- Base of a pluggable optical module; passes heat to a sink below.
- Datum: front (x), middle (y), lowest face (z).
- Cage: 18.35 wide, z 2.3 to 10.8, to x 78. Stop at x 73.8; flaps bear at x 44.2, outside y 8.2, with 62 N each.
- Cover: meets at z 7.8, held at (17.6, ±7) and x 66.5 to 70.
- Board: underside z 7.55, 16.4 wide at the rear, notches 1.5 wide at (63.5, ±6.9). Heat lands 9 x 2.1 at (57.4, ±5.75), over 0.2 of gel.
- Port socket: back plate 14.2 x 8.4 at x 13.9 to 15.1, axis z 5.75. Its ferrule pushes back with 12 N at x 18.5.
- Gaskets: one of 10.6 x 8 behind the back plate, squeezed to 1.2; two beads along the seam, 0.8 across, squeezed to 0.6, at y 5.55 in front and 8 at the rear.
- Lens block under the board: 8.6 wide, x 56 to 63.2, down to z 4.25; its gate at x 61.7 stands up to 0.5 proud at the side. A clip over it, 8 wide, x 51.5 to 63.6, reaches down to z 3.55.
- Latch arms: y 7.8 to 9, z 4.4 to 8.4, stroke 2.5; lugs at x 41 to 43 reach z 3.2. A bridge at x 2.5 to 8.5, z 0 to 0.4, joins the arms. Springs, 1.6 across, fill x 21.5 to 31.
- -40 to 85 °C; 200,000 a year.

The part needs ledges, pockets and heat paths in one piece, with walls well under 1 mm in places. Zinc die casting fills them, and at 200,000 a year the tool pays its way. Two side slides form the arm grooves, and copper and nickel plating follows.

The cover is held by M2 threads at the front. At the rear only 0.98 mm is left beside the card, so two posts under 0.9 mm thick stand there. Their front faces overhang from x 68.4 to 66.5, and the cover hooks under them.

Pedestals rise to 0.2 mm below the board's heat lands. Two ribs, 1.42 mm across at the board before plating, enter its notches and locate it.

Each latch shoulder is 1.2 mm high here and as high again on the cover. If both share a flap's 62 N, that gives 62/(2 x 1.2 x 0.675) = 38 MPa; if this part takes it alone, 62/(1.2 x 0.675) = 77 MPa, still well under the 200 MPa or so at which zinc yields. A wall behind the ferrule, about 1.7 mm thick, takes the plug's push. Only 0.5 mm of wall is left between screw thread and arm groove.

The model, in FreeCAD:

```python
"""Shell."""

import FreeCAD as App
import Part
from FreeCAD import Vector
from math import degrees, radians, tan

WIDTH, HEIGHT, LENGTH = 18.35, 8.5, 78
HALF = WIDTH / 2
BASE = 2.3  # the heat-sink face stands so far over the nose block's
TOP = BASE + HEIGHT
STOP_X, STOP_DEPTH = LENGTH - 4.2, 1.5
SHOULDER_X = STOP_X - 29.6  # latch shoulders
CARD_X, CARD_HALF, CARD_T = STOP_X + 2.5, 8.2, 1.0
CARD_BACK = TOP - 2.25
CARD_FACE = CARD_BACK - CARD_T
SEAM, EDGE_R, DRAFT, CORE_DRAFT, FLOOR_R = TOP - 3, 0.3, 1, 3, 0.4
CHIN_X, PARTING_Z, LEAN = 19.5, 1, 0.15  # the shell's nose block and the draft of its front
FLOOR = BASE + 0.8
POST_X, REAR_X, POST_Y = 66.5, 70, 8.3
TOE_X, TOE_Z, POST_Z = 68.4, 8.8, 10
LIP_Z, RAIL, NOTCH_W, NOTCH_H = BASE + 2.4, 0.8, 1.8, 1
WINDOW, WINDOW_X, WINDOW_Y = 1.8, 74.9, 6.2
SCREW_X = 17.6
SCREW_Y = 7
SCREW_D = 2
TAP_DEPTH, PILOT_D, PILOT_DEPTH = 5.7, 1.6, 6.3
BAY_X, BAY_HALF, LEDGE_Y, CARD_GAP = 20.4, 5, 6.85, 0.2
BEAD_SQUEEZED = 0.6
BEAD_GROOVE = 1
BEAD_FRONT_Y = 5.55
BEAD_REAR_Y = 8
SEAM_RELIEF = 0.1  # the cover's rear rides on the gaskets, which press its toes up under the posts
BOARD_X = 36
NECK_HALF = 4.8
STEP_X = 46.5
BOARD_HALF = 7.5
WIDE_X = 67
RIB_X, RIB_Y, RIB_D = 63.5, 6.9, 1.5
RIB_R = RIB_D / 2 - 0.03
LENS_X = 56
LENS_L = 7.2
LENS_W = 8.6
BEAM_H = 1.8
AXIS = CARD_FACE - BEAM_H
GEL_X, GEL_Y, GEL_L, GEL_W, GEL_T = 57.4, 5.75, 9, 2.1, 0.2  # on ground lands each side of the lens, toward the heat-sink face
LENS_GATE_X, LENS_GATE_W, VESTIGE = LENS_L - 1.5, 1.6, 0.5  # the gates of lens block and socket stand proud by VESTIGE at most
MT_L = 8
FLANGE_W = 7
FLANGE_H = 3
FLANGE_L = 2
PIN_PITCH = 4.6
KEEPER_T = 0.2
MOUTH_HALF, MOUTH_Z = 6.5, 4.3
CATCH_X, MATED = 2, 8.3
FACE_X = CATCH_X + MATED
BULKHEAD_X = FACE_X + MT_L - FLANGE_L
KEEPER_X = FACE_X + MT_L
GASKET_W = 10.6
GASKET_SQUEEZED = 1.2
LEAD_IN, LEAD_IN_H = 0.5, 1.1  # ramps that squeeze the gasket as the halves close on it
BACK_T, BACK_HALF = 1.2, 7.1
BACK_X = BULKHEAD_X - GASKET_SQUEEZED - BACK_T
STROKE, PLAY = 2.5, 0.1
STRIP, BEND_R, ARM_Y, ARM_Z, ARM_H, CORNER_R = 0.4, 0.4, 8.8, 6.4, 4, 0.2
GROOVE_Y = ARM_Y - STRIP / 2 - PLAY
BRIDGE_X1 = 8.5
DIP_X, DIP, DIP_ANGLE = 37, 0.8, 20
DIP_RUN = DIP / tan(radians(DIP_ANGLE))
RAMP_X = SHOULDER_X + 0.1
RAMP_L = 2.4
RAMP_H = 1.6
LEAD_OFF_L, LEAD_OFF = 0.7, 0.3  # on the shoulder's edge: a flap that is lifted this near to flush rides off
LUG_X0, LUG_X1, LUG_H = 41, 43, 1.2
SPRING_X = 21.5
SPRING_Y = 7.55
SPRING_D = 1.6
SPRING_L = 9.5
POCKET_Y, POCKET_H = SPRING_Y - SPRING_D / 2 - 0.05, SPRING_D + 2 * PLAY
LANCE_X = SPRING_X + SPRING_L
SIDES = (1, -1)
X, Y, Z = Vector(1, 0, 0), Vector(0, 1, 0), Vector(0, 0, 1)


def block(xs, ys, zs):
    """A box between two values on each axis."""
    size = [abs(b - a) for a, b in (xs, ys, zs)]
    return Part.makeBox(*size, Vector(min(xs), min(ys), min(zs)))


def along(shape, axis):
    """The straight edges of a shape that run along an axis."""
    def reach(edge):
        return abs((edge.Vertexes[-1].Point - edge.Vertexes[0].Point).dot(axis))

    return [e for e in shape.Edges if reach(e) > 0.999999 * e.Length]


def round_floor(shape, z):
    """Rounds the edges of a pit's floor at height z."""
    return shape.makeFillet(FLOOR_R, [e for e in shape.Edges if e.BoundBox.ZMax < z + 0.01])


def plan(half, z, r, height, angle, play=0):
    """An outline at height z, symmetric about the module's middle, its corners rounded by r.

    It is grown by play, then extruded by height and widened by angle on the way.
    """
    points = [Vector(x, -y, z) for x, y in half] + [Vector(x, y, z) for x, y in half[::-1]]
    widen = abs(height) * tan(radians(angle))
    walls, starts, ends = [], [], []
    # Conical corners
    for i, point in enumerate(points):
        a = (point - points[i - 1]).normalize()
        b = (points[(i + 1) % len(points)] - point).normalize()
        out_a, out_b = a.cross(Z), b.cross(Z)
        bend = 1 if a.cross(b).z > 0 else -1  # -1 at inside corners
        centre = point - (out_a + out_b) * (bend * r / (1 + a.dot(b)))
        start = centre + out_a * (bend * r + play)
        end = centre + out_b * (bend * r + play)
        slant = Part.makeLine(start, start + out_a * widen + Z * height)
        walls.append(slant.revolve(centre, Z * bend, degrees(a.getAngle(b))))
        starts.append(start)
        ends.append((end, out_b * widen + Z * height))
    # Flat walls between them
    for (end, slope), start in zip(ends, starts[1:] + starts[:1]):
        walls.append(Part.makeLine(end, start).extrude(slope))
    edges = [e for wall in walls for e in wall.Edges]
    caps = []
    for level in (z, z + height):
        outline = [e for e in edges if abs(e.CenterOfMass.z - level) < 0.001]
        caps.append(Part.Face(Part.Wire(Part.sortEdges(outline)[0])))
    shell = Part.makeShell(walls + caps)
    shell.sewShape()
    return Part.makeSolid(shell)


def across(points, ys=(-WIDTH, WIDTH)):
    """A side profile of (x, z) points, extruded between two values of y."""
    profile = Part.makePolygon([Vector(x, ys[0], z) for x, z in points + points[:1]])
    return Part.Face(profile).extrude(Y * (ys[1] - ys[0]))


def pit(x0, x1, half, z, depth, angle):
    """A sharp-cornered pit with its floor at z, which widens upward by angle."""
    grow = depth * tan(radians(angle))
    # A wedge narrows along y, so it is stood up
    wedge = Part.makeWedge(x0, z, -half, -half - grow, x0 - grow,
                           x1, z + depth, half, half + grow, x1 + grow)
    return wedge.rotated(Vector(0, 0, 0), X, 90)


def board_seat():
    """The board's outline with play all round, sunk from the seam side."""
    half = [(BOARD_X, NECK_HALF), (STEP_X, NECK_HALF), (STEP_X + BOARD_HALF - NECK_HALF, BOARD_HALF),
            (WIDE_X, BOARD_HALF), (WIDE_X + CARD_HALF - BOARD_HALF, CARD_HALF), (CARD_X, CARD_HALF)]
    return plan(half, CARD_FACE, 0.5, 4, DRAFT, PLAY)


def bead_groove(side):
    """The groove of a seam gasket, from the bulkhead to the toe."""
    x0, x1, x3 = BAY_X, STEP_X + 0.1, POST_X - 0.1
    x2 = x1 + BEAD_REAR_Y - BEAD_FRONT_Y
    w = BEAD_GROOVE / 2
    m = w * tan(radians(22.5))  # mitre of the 45 degree bends
    points = [(x0, BEAD_FRONT_Y - w), (x1 + m, BEAD_FRONT_Y - w), (x2 + m, BEAD_REAR_Y - w), (x3, BEAD_REAR_Y - w),
              (x3, BEAD_REAR_Y + w), (x2 - m, BEAD_REAR_Y + w), (x1 - m, BEAD_FRONT_Y + w), (x0, BEAD_FRONT_Y + w)]
    outline = Part.makePolygon([Vector(x, side * y, SEAM - BEAD_SQUEEZED) for x, y in points + points[:1]])
    groove = Part.Face(outline).extrude(Z * 2)
    # Outside of the bends, then their inside
    groove = groove.makeFillet(0.5 + BEAD_GROOVE, [e for e in along(groove, Z) if x1 < e.CenterOfMass.x < x2])
    inside = (x1 - m, x2 + m)
    return groove.makeFillet(0.5, [e for e in along(groove, Z)
                                   if min(abs(e.CenterOfMass.x - x) for x in inside) < 0.01])


def lead_in(x, half):
    """A ramp on the seam's edge of a wall that faces the nose."""
    return across([(x - 0.2, SEAM - LEAD_IN_H), (x - 0.05, SEAM - LEAD_IN_H), (x + LEAD_IN, SEAM), (x - 0.2, SEAM)], (-half, half))


def hollow(body):
    """Sinks the plug's mouth, the seat of the socket's back, the gasket's room and the board's bay into the shell."""
    z = AXIS - MOUTH_Z
    seat, ear, room, step = BACK_X + BACK_T + PLAY, BACK_HALF + PLAY, GASKET_W / 2 + 0.2, STEP_X + 1.1
    mouth = round_floor(pit(-2, seat - 0.5, MOUTH_HALF, z, HEIGHT, CORE_DRAFT), z)
    back = plan([(BACK_X, ear), (seat, ear), (seat, room), (BULKHEAD_X - 0.05, room)], z, 0.2, HEIGHT, DRAFT)
    bay = plan([(BAY_X, BAY_HALF), (step, BAY_HALF), (step + LEDGE_Y - BAY_HALF, LEDGE_Y), (REAR_X - 1.1, LEDGE_Y)],
               FLOOR, 0.6, HEIGHT, CORE_DRAFT)
    bay = round_floor(bay, FLOOR)
    return body.cut(mouth).cut(back).cut(lead_in(BULKHEAD_X, room)).cut(bay)


def arm_groove(side):
    """Guides a slider arm, and deepens into the pocket that the cage's flap drops into."""
    dip, floor = DIP_X - STROKE - 2 * PLAY, GROOVE_Y - DIP
    points = [(-1, GROOVE_Y), (dip, GROOVE_Y), (dip + DIP_RUN, floor), (SHOULDER_X, floor),
              (SHOULDER_X, HALF - LEAD_OFF), (SHOULDER_X + 2 * LEAD_OFF_L, HALF + LEAD_OFF), (SHOULDER_X, WIDTH), (-1, WIDTH)]
    reach = ARM_H / 2 + PLAY
    outline = Part.makePolygon([Vector(x, side * y, ARM_Z - reach) for x, y in points + points[:1]])
    return Part.Face(outline).extrude(Z * (2 * reach))


def side_pockets(side):
    """Arm groove, ramp slot, lug notch and spring pocket of the shell."""
    deep = (side * (GROOVE_Y - DIP), side * WIDTH)
    return arm_groove(side).multiFuse([
        block((LUG_X0, RAMP_X + RAMP_L), deep, (ARM_Z - RAMP_H / 2 - PLAY, SEAM)),
        block((LUG_X0 - STROKE - CORNER_R, LUG_X1 + CORNER_R), deep, (ARM_Z - ARM_H / 2 - CORNER_R, ARM_Z)),
        block((LUG_X0 - STROKE, LUG_X1), deep, (ARM_Z - ARM_H / 2 - LUG_H - PLAY, ARM_Z)),
        block((SPRING_X, LANCE_X + 1), (side * POCKET_Y, side * WIDTH), (ARM_Z - POCKET_H / 2, SEAM)),
    ])


def shell_casting():
    # The overhanging front of the posts runs from (POST_X, TOP) down to the seam
    body = across([(0, PARTING_Z), (LEAN, 0), (CHIN_X, 0), (CHIN_X + BASE, BASE),
                   (LENGTH - 0.2, BASE), (LENGTH, BASE + 0.2), (LENGTH, LIP_Z - 0.4), (LENGTH - 0.4, LIP_Z), (REAR_X, LIP_Z),
                   (REAR_X - 0.1, TOP - 0.3), (REAR_X - 0.4, TOP),
                   (POST_X, TOP), (POST_X, POST_Z), (TOE_X, TOE_Z), (TOE_X, SEAM - SEAM_RELIEF),
                   (STEP_X + 1, SEAM), (LEAN, SEAM)], (-HALF, HALF))
    body = body.makeFillet(EDGE_R, [e for e in along(body, X)
                                    if e.CenterOfMass.z < BASE + 0.01 or e.CenterOfMass.z > TOP - 0.01])
    body = body.makeFillet(0.4, [e for e in along(body, Y) if abs(e.CenterOfMass.x - TOE_X) < 0.01])

    # Stop face, notched rails and windows at the contact end
    stop = block((STOP_X, LENGTH + 1), (RAIL - HALF, HALF - RAIL), (BASE, BASE + STOP_DEPTH))
    body = body.cut(stop.makeFillet(0.3, along(stop, Z)))
    x0, x1 = STOP_X - NOTCH_W / 2, STOP_X + NOTCH_W / 2
    for side in SIDES:
        notch = block((x0, x1), (side * (HALF - 2 * RAIL), side * WIDTH), (0, BASE + NOTCH_H))
        body = body.cut(notch.makeFillet(0.5, along(notch, Y)))
        window = block((WINDOW_X - WINDOW / 2, WINDOW_X + WINDOW / 2),
                       (side * WINDOW_Y - WINDOW / 2, side * WINDOW_Y + WINDOW / 2),
                       (BASE + STOP_DEPTH, BASE + STOP_DEPTH + 2))
        body = body.cut(window.makeFillet(0.3, along(window, Z)))

    # Port, ferrule seat, ribbon slot, bay and board seat
    body = hollow(body)
    body = body.cut(pit(BACK_X, KEEPER_X + KEEPER_T, FLANGE_W / 2 + PLAY, AXIS - FLANGE_H / 2 - PLAY, HEIGHT, DRAFT))
    body = body.cut(lead_in(KEEPER_X + KEEPER_T, FLANGE_W / 2 + PLAY))
    body = body.cut(pit(BACK_X, BAY_X + 1, PIN_PITCH / 2 + 0.55, AXIS - 0.6, HEIGHT, DRAFT))
    body = body.cut(board_seat())
    body = body.cut(pit(POST_X - 0.4, REAR_X, POST_Y, CARD_FACE, 4, DRAFT))
    body = body.cut(block((WIDE_X, REAR_X), (0.4 - CARD_HALF, CARD_HALF - 0.4), (CARD_FACE - CARD_GAP, TOP)))

    # Heat pedestals, the ribs that fit the board's notches, and the grooves of the seam's gaskets
    land = [(GEL_X - GEL_L / 2 - 0.4, GEL_W / 2 + 0.6), (RIB_X, GEL_W / 2 + 0.6)]
    pedestal = plan(land, CARD_FACE - GEL_T, 0.8, FLOOR - CARD_FACE + GEL_T, CORE_DRAFT)
    rib_profile = [(0, FLOOR), (RIB_R + 0.07, FLOOR), (RIB_R - 0.02, CARD_BACK - 0.4), (RIB_R - 0.2, CARD_BACK), (0, CARD_BACK)]
    rib = Part.Face(Part.makePolygon([Vector(x, 0, z) for x, z in rib_profile + rib_profile[:1]]))
    rib = rib.revolve(Vector(0, 0, 0), Z, 360)
    for side in SIDES:
        body = body.fuse(pedestal.translated(Vector(0, side * (GEL_Y + 0.5), 0)))
        body = body.fuse(rib.translated(Vector(RIB_X, side * RIB_Y, 0)))
        body = body.cut(bead_groove(side))

    # Room between the pedestals for the lens block's gate
    gate_half = LENS_W / 2 + VESTIGE + PLAY
    gate = [(LENS_X + LENS_GATE_X - LENS_GATE_W / 2 - FLOOR_R, gate_half), (LENS_X + LENS_L + 1, gate_half)]
    body = body.cut(plan(gate, FLOOR, FLOOR_R, HEIGHT, CORE_DRAFT))

    # Room for the slider's bridge and arms
    core = block((-CHIN_X, CHIN_X), (-GROOVE_Y, GROOVE_Y), (STRIP + PLAY, STRIP + PLAY + TOP))
    core = core.makeFillet(BEND_R, along(core, X))
    body = body.cut(block((-1, BRIDGE_X1 + 0.3), (-WIDTH, WIDTH), (-1, ARM_Z)).cut(core))
    for side in SIDES:
        body = body.cut(side_pockets(side))
    return body


result = shell_casting()
for side in SIDES:
    for diameter, depth in ((SCREW_D, TAP_DEPTH), (PILOT_D, PILOT_DEPTH)):
        result = result.cut(Part.makeCylinder(diameter / 2, depth, Vector(SCREW_X, side * SCREW_Y, SEAM - depth)))
result = result.removeSplitter()
Part.show(result)
```
